Two of these stiffen the 4 mm stainless top plate of a robot gripper, one on each side of the robot axis. Each links a front lug to a rear lug. Measure from the robot axis, with z = 0 at the plate's underside.

- Lugs: inner faces at x = 80, 30 mm wide, centred on y = ±94, 38 mm high.
- Each lug passes on up to 1.2 kN, up or down.
- Screw heads under the plate: 14 mm wide at (43.3, ±25) and (0, ±50); 8.5 mm wide at (27.5, 47.6) and, for the opposite rib, half a turn round.
- A 32 mm ball screw swings up along x = 0, to z = -28 on the robot axis and higher towards the front.
- The block round its nut, 60 mm wide on top and wider below, swings up to z = -35, some 39 mm behind the robot axis.
- Hoses and cables come down through a 40 mm hole on the axis and must get out sideways, directly under the plate.
- 24 a year.

A straight rib between the lugs would stand far from the flange that it has to support. This one runs in from each lug to x = 31, passes the flange there, and runs out again. It is a laser-cut strip of 4 mm stainless 304 with two bends, and it welds to plate and lugs of the same steel.

At x = 31 it clears the nearest 14 mm screw head by 3 mm and leaves 13 mm beside the ball screw. The strip is 33 mm high, and the nut's block passes 2 mm below it, so it can't be made as high as the lugs. A lug load of 1.2 kN over the 79 mm to the bend gives 95 N m, or 131 MPa in the rib alone; the plate above takes part of that.

A notch 38 mm long and 22 mm deep lets the lines out. It lies under the flange, where the adapter backs the plate.

The model, in build123d:

```python
"""Rib."""

from math import atan2, cos, degrees, radians, sin
from build123d import *

CHEEK_X = 90
HORN_BOLT_Y = 94
LUG_T = 10
RIB_T = 4
RIB_HIGH = 33
RIB_X = 31
RIB_Y = 36
RIB_NOTCH = (38, 22)


def toward(point, angle, length):
    return point[0] + length * cos(radians(angle)), point[1] + length * sin(radians(angle))


def bearing_to(a, b):
    return degrees(atan2(b[1] - a[1], b[0] - a[0]))


UNDER = (Align.CENTER, Align.CENTER, Align.MAX)
CUT = Mode.SUBTRACT


def outline(corners, plane=Plane.XY):
    """A sketch through corners (u, v), or (u, v, radius) where they are rounded."""
    with BuildSketch(plane) as sketch:
        points = [c[:2] for c in corners]
        turn = sum(a[0] * b[1] - a[1] * b[0] for a, b in zip(points, points[1:] + points[:1]))
        Polygon(*(points if turn > 0 else points[::-1]), align=None)
        for u, v, radius in (c for c in corners if len(c) > 2 and c[2]):
            fillet(sketch.vertices().sort_by_distance((u, v, 0))[0], radius)
    return sketch.sketch


def folded(middle, thick, plane):
    """The section of a bent sheet along its middle line; the inside radius is one thickness."""
    angles = [bearing_to(a, b) for a, b in zip(middle, middle[1:])]
    sides = [[], []]
    for point, before, after in zip(middle, angles[:1] + angles, angles + angles[-1:]):
        turn = (after - before + 180) % 360 - 180
        for side, way in zip(sides, (1, -1)):
            corner = toward(point, before + turn / 2 + 90 * way, thick / 2 / cos(radians(turn / 2)))
            side.append((*corner, 0 if not turn else thick if turn * way > 0 else 2 * thick))
    return outline(sides[0] + sides[1][::-1], plane)


end = (CHEEK_X - LUG_T - 1.4, HORN_BOLT_Y - 13)
with BuildPart() as part:
    extrude(folded([(end[0], -end[1]), (RIB_X, -RIB_Y), (RIB_X, RIB_Y), end], RIB_T, Plane.XY), -RIB_HIGH)
    with Locations((RIB_X, 0, 0)):  # the lines leave the flange through this notch
        Box(2 * RIB_T, *RIB_NOTCH, align=UNDER, mode=CUT)

result = part.part
```
